An M6 bolt clamps a thin sheet sleeve onto solid steel at the floor of a pressed pocket, 3.1 mm deep and at least 15 mm across. The bolt pulls with 6 kN. Over the pocket lies a plate or a large washer, and above that a conical washer of 14 mm diameter. Without support the cover would bend into the pocket.

The same pocket has to keep water out. A rubber ring, 4 mm high and 8.5 mm across as sold, is stretched onto the bolt. There it is 3.7 mm high and about 9.4 mm across, and should be squeezed by 15 to 25%. A plastic retainer, 10 mm across and 0.4 mm thick, lies on top of it and mustn't be trapped.

Design what carries the force down past the rubber. Indoors, occasionally damp; 72,000 a year.

The bolt's force should run through steel alone, with the rubber squeezed by a set amount, so the part is a plain ring round the seal.

It is 3.3 mm high, 0.2 mm more than the pocket. The cover therefore lands on the ring and not on the thin sheet round it. Less the retainer, the rubber has 2.9 mm, a squeeze of (3.7 − 2.9) / 3.7 = 22%.

The 11 mm bore clears the 10 mm retainer and gives the rubber room to spread. The 14 mm outside drops into the 15 mm pocket and lies under the conical washer's rim. That leaves 59 mm² of steel, so 6 kN makes about 100 MPa.

A short ring with a straight bore suits pressing and sintering: powder round a core rod gives the height and both faces without turning. A zinc coat deals with the damp.

The model, in OpenSCAD:

```openscad
// Bolt spacer.

$fn = 96;

PLAY = 0.2;
CASING_T = 0.6;
SEAL_GAP = 2.5;  // between the sleeve and the casing inside it
DIMPLE_H = SEAL_GAP + CASING_T;
SPACER_D = 14;
SPACER_BORE = 11;
SPACER_H = DIMPLE_H + PLAY;  // carries the bolt's force down to the dimple's floor
eps = 0.01;

// Ring round the bolt's seal, so that the bolt clamps solid steel
module spacer() {
    difference() {
        cylinder(d = SPACER_D, h = SPACER_H);
        translate([0, 0, -eps])
            cylinder(d = SPACER_BORE, h = SPACER_H + 2 * eps);
    }
}

spacer();
```
